Users close a small hand vise by turning this handle, and roll it between their fingers while filing.

- Torque: 1 N·m by hand, with damp or greasy fingers.
- Neighbour: a hardened steel cone with a 15 mm shoulder and, beyond it, a knurled and ground spigot of 10.05 mm, 8 mm long. Shoulder and handle must seat face to face.
- The vise's 8 mm stud comes up through the spigot and reaches as far as 11.1 mm past that seat.
- Room: 105 mm long from the seat and 25 mm across, set by a tool-roll pocket.
- Mass: 60 g at most.
- The end rests in the palm.
- 1,000 a year from a turning shop, without moulds or dies.

Mass picks the material. The shape comes to 16.3 cm³, which is 44 g in aluminium and 126 g in steel. I turn it from 6061-T6 and anodise it against damp hands.

For 1 N·m, a 20.5 mm grip needs 98 N at its rim. A rolled diamond knurl 20.5 mm long, 20.8 mm over the crests, keeps greasy fingers from slipping. The end is domed for the palm. Toward the seat, the handle narrows in one R85 sweep to a 10 mm waist, where fingertips can spin it quickly, and then flares to 16 mm. Overall it is 88 mm long.

The socket is 10 mm across, so the spigot presses in with 0.05 mm of interference. At 8.6 mm deep it lets the shoulder seat before the spigot bottoms. An 8.5 mm bore goes on to 13 mm and clears the stud by 1.9 mm. The sweep still leaves about 1.4 mm of wall round the socket's inner end, which has to carry the press fit. Dome and knurl come first; the socket and waist are cut with the part held by its grip.

The model, in CadQuery:

```python
"""Handle."""

from math import asin, cos, pi, sin
import cadquery as cq

BAND_D = 15
SOCKET_D = 10
HANDLE_L, FLARE_D, FLARE_Z, WAIST_R = 88, 16, 1.5, 85
GRIP_D, GRIP_Z, DOME_H, DOME_R = 20.5, 53.5, 14, 9
KNURL_DEPTH, KNURL_TEETH, KNURL_ROWS = 0.15, 44, 28  # rolled diamond knurl: its crests rise as far as its roots sink
SOCKET_L, SOCKET_EDGE, BORE_D, BORE_L = 8.6, 0.5, 8.5, 13  # socket, and room for the stud's end
KNURL_L = HANDLE_L - DOME_H - GRIP_Z


def handle_dome(profile):
    """Two tangent arcs, from the end of the grip to the axis."""
    rise, step = DOME_H - DOME_R, GRIP_D / 2 - DOME_R
    flank_r = DOME_R + (rise**2 + step**2) / (2 * step)
    angle = asin(rise / (flank_r - DOME_R))
    joint = (DOME_R * cos(angle), HANDLE_L - DOME_R + DOME_R * sin(angle))
    return profile.radiusArc(joint, -flank_r).radiusArc((0, HANDLE_L), -DOME_R)


def handle_knurl():
    """The grip's section is a star whose points shift by half a tooth from row to row."""
    radii, step = (GRIP_D / 2 + KNURL_DEPTH, GRIP_D / 2 - KNURL_DEPTH), KNURL_L / KNURL_ROWS
    sections = []
    for row in range(KNURL_ROWS + 1):
        points = []
        for k in range(2 * KNURL_TEETH):
            r, angle = radii[(k + row) % 2], k * pi / KNURL_TEETH
            points.append(cq.Vector(r * cos(angle), r * sin(angle), GRIP_Z + row * step))
        sections.append(cq.Wire.makePolygon(points, close=True))
    return cq.Workplane(obj=cq.Solid.makeLoft(sections, True))


profile = (
    cq.Workplane("XZ")
    .lineTo(BAND_D / 2, 0)
    .lineTo(FLARE_D / 2, FLARE_Z)
    .radiusArc((GRIP_D / 2, GRIP_Z), WAIST_R)
    .lineTo(GRIP_D / 2, HANDLE_L - DOME_H)
)
handle = handle_dome(profile).close().revolve(360, (0, 0, 0), (0, 1, 0))
handle = (
    handle.faces("<Z").workplane()
    .cskHole(SOCKET_D, SOCKET_D + 2 * SOCKET_EDGE, 90, depth=SOCKET_L)
    .faces("<Z").workplane()
    .hole(BORE_D, BORE_L)
)
grip = cq.Workplane("XY", origin=(0, 0, GRIP_Z)).circle(GRIP_D).extrude(KNURL_L)

result = handle.cut(grip).union(handle_knurl())
```
